An ultrasonic sensor looks down at the soil and tells the machine when it has been raised. It needs a bracket on the front of a 100 mm square leg.

- Sensor: threaded body M30 × 1.5, 90 mm long, 150 g, upright, held by two thin nuts 36 mm across flats
- Pivot parts below the bracket swing, and stand out up to 75 mm ahead of the leg's face; leave at least 60 mm between them and the sensor's body
- First natural frequency above 50 Hz, since the leg shakes in the field
- Someone may lean on it: 200 N at the sensor
- Welded to the leg; rain and dust
- 40 a year

All this needs is a flat tongue with a hole. I cut it from 6 mm S235, 60 mm wide, and weld its square end to the leg.

The hole stands 160 mm out. That leaves 70 mm between the sensor's body and the pivot parts, so they stay out of its view. It is 30.5 mm wide, and the two nuts clamp the tongue between them, so the sensor's height can be set. Ahead of the hole and on both sides 14.75 mm of metal remain, which gives the nuts a full seat. The total length is 190 mm, and the outer corners are rounded to 20 mm because people walk past.

As a cantilever it has a stiffness of about 166 N/mm. With some 0.3 kg at its end it rings near 115 Hz. A hand's 200 N makes 32 Nm, or 89 MPa at the root. A fold or rib would add work and nothing useful.

The part in CadQuery (millimetres):

```python
"""Sensor arm. Holds a ground sensor over the tractor's bare track."""

import cadquery as cq

GROUND_ARM_L = 190
GROUND_ARM_W = 60
GROUND_ARM_T = 6
GROUND_AT = 160
GROUND_D = 30

arm = (
    cq.Workplane("XY")
    .box(GROUND_ARM_L, GROUND_ARM_W, GROUND_ARM_T, centered=(False, True, False))
    .edges("|Z and >X")
    .fillet(20)
)
hole = (
    cq.Workplane("XY")
    .center(GROUND_AT, 0)
    .circle((GROUND_D + 0.5) / 2)
    .extrude(GROUND_ARM_T)
)

result = arm.cut(hole)
```
